This part carries the bearings of a driven wheel on a steel arm, so that the gearbox behind the arm passes torque only. From the arm's outer face, which has a recess 66 mm in diameter and 8 mm deep and four M8 threads on an 84 mm circle, the wheel's mid-plane is 54 mm out and the axle's 69 mm flange starts at 56 mm. On the recess's floor the gearbox's four M5 screw heads stand 5 mm high, on a 52 mm circle. Two sealed bearings, 25 × 52 × 15 mm, sit on the axle; the inner one starts 2 mm out, and a spacer with a 44.5 mm collar holds their inner rings 20 mm apart. The wheel carries 1.0 kN, or up to 1.4 kN under a one-sided load, and pulls with up to 680 N on a dusty indoor floor. 300 a year.

Everything here is round and must run true, so I turn it from 6061-T6 and then drill the four bolt holes. Aluminium keeps it light and is enough at this load: weight and pull together make √(1.4² + 0.68²) = 1.56 kN, and the outer bearing takes 44.5/35 of that, or 2.0 kN.

A 2.5 mm long pilot centres the housing in the arm's recess and stays 0.5 mm clear of the screw heads there. The flange is 99 mm in diameter and 10 mm thick. The barrel is 66 mm across, which leaves 7 mm of wall round the bearings and room for the M8 heads. It ends 52 mm out, 4 mm short of the axle's flange.

Between the seats a 46 mm bore leaves a shoulder 19.8 mm long. The spacer is 20 mm, so the second bearing is pressed in by both its rings, with the first standing on both of its own, only until its inner ring meets the spacer. Its outer ring then stops 0.2 mm short of its shoulder and the two bearings are not clamped against each other; driven on to the shoulder, it would wedge the balls of both. The collar passes through the bore with 0.75 mm all round.

The model, in OpenSCAD:

```openscad
// Wheel housing. z runs outward along the axle from the arm's inner face; the arm's outer face is z = 20.

$fn = 192;
eps = 0.01;

ARM_T = 20;
ARM_RECESS = 66;
HUB_PCD = 84;
HUB_FLANGE = [99, 10];
HUB_END = 72;
WHEEL_BEARING = [25, 52, 15];  // 6205
WHEEL_BEARING_AT = [22, 57];
BEARING_FLOAT = 0.2;
CLEAR_8 = 9;

inner = WHEEL_BEARING_AT[0];
outer = WHEEL_BEARING_AT[1];
flange = HUB_FLANGE[0];
thick = HUB_FLANGE[1];
width = WHEEL_BEARING[2];
seat = WHEEL_BEARING[1] - 0.02;  // N7 seats
pilot = ARM_RECESS - 0.04;

// Copies of the children on a circle of diameter d.
module circle_of(d, count, start = 0) {
    for (k = [0 : count - 1])
        rotate([0, 0, start + 360 * k / count])
            translate([d / 2, 0, 0])
                children();
}

// A cylinder along z.
module rod(d, z0, z1) {
    translate([0, 0, z0])
        cylinder(d = d, h = z1 - z0);
}

// A closed outline of [diameter, z], revolved about z.
module revolved(points) {
    rotate_extrude()
        polygon([for (p = points) [p[0] / 2, p[1]]]);
}

difference() {
    revolved([
        [seat + 1, ARM_T - 2.5],
        [pilot - 1, ARM_T - 2.5],
        [pilot, ARM_T - 2],
        [pilot, ARM_T],
        [flange - 1, ARM_T],
        [flange, ARM_T + 0.5],
        [flange, ARM_T + thick - 0.5],
        [flange - 1, ARM_T + thick],
        [66, ARM_T + thick],
        [66, HUB_END - 1],
        [64, HUB_END],
        [seat + 1, HUB_END],
        [seat, HUB_END - 0.5],
        [seat, outer],
        [46, outer],
        [46, inner + width + BEARING_FLOAT],
        [seat, inner + width + BEARING_FLOAT],
        [seat, ARM_T - 2]
    ]);
    circle_of(HUB_PCD, 4, 45)
        rod(CLEAR_8, ARM_T - eps, ARM_T + thick + eps);
}
```
